The mast of a pedestrian stacker is set down on its base from above and then bolted. Under each of its two columns a small support on the base takes the downward thrust and places the column fore and aft.

Datum: the column's axis at its foot, 27 mm above the floor.

- Column: round tube, 35 mm outside and 23 mm inside, cut square.
- The base offers a vertical steel plate, its face 18.5 mm inboard of the axis. It reaches from 2 mm below the column's foot upwards, and at least 24 mm fore and aft of the axis.
- Thrust: 8 kN down when the rated load tips the mast forward.
- The carriage's side plate passes 22 mm outboard of the axis.
- In front of the column a roller comes down to 21 mm above the foot.
- Behind it a pin comes down to 67 mm above the foot.
- Keep 15 mm clear of the floor.
- Quantity: 4,000 a year.

The column needs a floor to stand on and a wall to meet, and rolled angle gives both. I saw 35 mm lengths of 60 x 60 x 8 angle in S235 and weld one end to the base's plate.

The flat leg lies under the column, 19 mm above the floor. The other leg stands behind the column with 0.2 mm of play, away from the roller that comes down in front.

The thrust acts 18.5 mm from the plate: 8,000 x 18.5 = 148 N·m. The angle's section modulus is about 7,060 mm³, so the bending stress is 21 MPa.

The thrust also comes down 21.7 mm in front of the standing leg's middle, and twists the angle with 8,000 x 21.7 = 174 N·m. In 8 mm legs that makes a shear stress of about 73 MPa, and S235 yields at 136 MPa. This twist sets the angle's size: 40 x 40 x 5 would bear the bending, but the twist would bring it to about 259 MPa. The standing leg ends 15 mm below the pin.

The angle's end may stand past the plate, by up to 10.3 mm in front and 1.7 mm behind. The weld therefore runs along the plate's lower edge and up the front face of the standing leg, where it stays clear of the column.

Rolled angle has a radius in its root, and the column's edge would ride up on it. A relief 12 mm wide and 0.3 mm deep is milled there, and the column stands on the flat that remains. The welding jig sets the seat's height from the surface to which the mast is bolted, so that both bear. Powder coating follows with the base.

CAD program (FreeCAD, mm):

```python
"""Ledge. The welding jig sets its seat from the surface to which the mast is bolted.

The origin is the angle's outer corner at mid-length: 25.7 mm behind the column's axis,
1 mm inboard of it and 8 mm below its foot. x points forward, y up, z across the truck.
"""

import FreeCAD as App
import Part
from FreeCAD import Vector

ANGLE_W, ANGLE_T, ANGLE_L = 60, 8, 35  # width and thickness of each leg, which the column's thrust twists; sawn length
LEDGE_RELIEF = (12, 0.3)  # takes the rolled angle's root radius from under the column


def angle_cleat():
    points = [(0, 0), (ANGLE_W, 0), (ANGLE_W, ANGLE_T), (ANGLE_T, ANGLE_T), (ANGLE_T, ANGLE_W), (0, ANGLE_W), (0, 0)]
    profile = Part.makePolygon([Vector(x, y, -ANGLE_L / 2) for x, y in points])
    return Part.Face(profile).extrude(Vector(0, 0, ANGLE_L))


relief = Part.makeBox(
    *LEDGE_RELIEF, ANGLE_L, Vector(ANGLE_T, ANGLE_T - LEDGE_RELIEF[1], -ANGLE_L / 2)
)
ledge = angle_cleat().cut(relief).removeSplitter()

result = ledge
Part.show(result)
```
